Two of these close a propellant tank, one on each face of a flat titanium ring that also carries the tank.

Datum is the ring's face and the tank's axis. The ring is 8 mm thick, with a bore of 374.3 mm radius and an outside radius of 425. The finished tank must hold at least 205 litres. One half passes through a deck opening 778 mm in diameter.

At the pole a fitting with a 40 mm square foot and a 10 mm bore is welded on, and needs a flat to stand on.

The tank works at 2 MPa with storable fuel or oxidiser, and is launched full at 5 g. Every gram counts, but a leak would end the flight. Sixteen a year.

A sphere holds pressure with the least metal, so this is a hemisphere, spun from titanium grade 2. That metal bears both propellants and welds to the ring. Sixteen a year share one mandrel.

The inside radius is 380 mm, which gives about 230 litres for the pair. With 3 mm of wall the outside is 383, and passes the deck's opening with 6 mm all round.

The wall sees 2 × 380 / (2 × 3) = 127 MPa, and so does the weld at the ring. Yield is about 275, so there is a factor of 2.2.

The last 20 mm before the rim is straight, for a square edge on the ring, which also backs that band. At the pole is a flat of 30 mm radius, as the fitting's corners reach 28.3 mm. It has a 10 mm hole, and the fitting's foot stiffens it.

CAD program (build123d, mm):

```python
"""Tank half."""

import math
from build123d import *

FACET = 2  # an arc's usual step in degrees; this dome sets its own, and is tooled as chords of about 3 degrees
TANK_R = 380
TANK_T = 3
POLE_R = 30
DOWN = (Align.CENTER, Align.CENTER, Align.MAX)


def sin(a):
    return math.sin(math.radians(a))


def cos(a):
    return math.cos(math.radians(a))


def asin(x):
    return math.degrees(math.asin(x))


def bow(r0, z0, radius, a0, a1, step=FACET):
    """Points (r, z) of a meridian's arc about (r0, z0); angle 0 is its lowest point."""
    n = max(1, round(abs(a1 - a0) / step))
    return [(r0 + radius * sin(a), z0 - radius * cos(a)) for a in (a0 + (a1 - a0) * k / n for k in range(n + 1))]


def shifted(line, t):
    """The line that runs t outside a meridian."""
    normals = [((b[1] - a[1]) / math.dist(a, b), (a[0] - b[0]) / math.dist(a, b)) for a, b in zip(line, line[1:])]
    out = []
    for p, m, n in zip(line, normals[:1] + normals, normals + normals[-1:]):
        k = t / (1 + m[0] * n[0] + m[1] * n[1])
        out.append((p[0] + k * (m[0] + n[0]) if p[0] else 0, p[1] + k * (m[1] + n[1])))
    return out


def walled(line, t):
    return line + shifted(line, t)[::-1]


def section(points):
    with BuildSketch(Plane.XZ) as sketch:
        Polygon(*points, align=None)
    return sketch.sketch


def bores(places, d, depth):
    """Holes that run from each place along its -z."""
    with Locations(*places):
        Cylinder(d / 2, depth, align=DOWN, mode=Mode.SUBTRACT)


def hemisphere(r, pole):
    line = bow(0, 0, r, asin(pole / r), 90, 3)
    return [(0, line[0][1])] + line[:-1] + [(line[-2][0], 0)]


TANK_HALF = hemisphere(TANK_R, POLE_R)
TEE_BORE = 10
mandrel = TANK_HALF
t = TANK_T
hole = TEE_BORE

with BuildPart() as part:
    revolve(section(walled(mandrel, t)), Axis.Z)
    if hole:
        bores([Pos(0, 0, mandrel[0][1] + 1)], hole, t + 2)

result = part.part
```
